Above the crew door of a simulator cabin there is an open slot up to the ceiling of the door recess. Fill it.

- The recess has two upright side walls of flame-retardant ABS, 660 mm apart.
- Heights are from the hall floor: the recess ceiling's underside lies at 4,448 mm, the door's top edge at 4,375 mm.
- The shut door is 25 mm thick; the filler's outer face should be flush with the door's.
- The door must swing freely below it, with at least 10 mm of air.
- It carries nothing but itself, and the cabin shakes.
- It must be flame-retardant and bond to the side walls.
- One for each cabin, twelve a year.

A plain bar of flame-retardant ABS fills the slot; being ABS like the side walls, it bonds to them. It is routed from 20 mm sheet, which is thinner than the door and so stays within its depth.

The bar is 59 mm high. Set against the ceiling at 4,448 mm, it ends at 4,389 mm and leaves 14 mm above the door. Its length is 659.8 mm, which gives a 0.1 mm glue line at each end.

The thickness matters for the joint: each end offers 59 x 20 = 1,180 mm² of glue area for a bar of only 0.8 kg. No screws or rebates are needed.

The part in FreeCAD (millimetres):

```python
"""Transom, drawn about its middle, which sits 4418.5 above the hall floor: x points up, y across the recess and z through the thickness."""

import FreeCAD as App
import Part
from FreeCAD import Vector

BOND = 0.1  # glue line
SEAM = 6
RIB_T = 20
DOORWAY = 330
DOORWAY_TOP = 4440
CREW_DOOR_Z = (2435, 4375)

length = DOORWAY_TOP - CREW_DOOR_Z[1] - SEAM
width = 2 * (DOORWAY - BOND)

result = Part.makeBox(length, width, RIB_T, Vector(-length / 2, -width / 2, -RIB_T / 2))
Part.show(result)
```
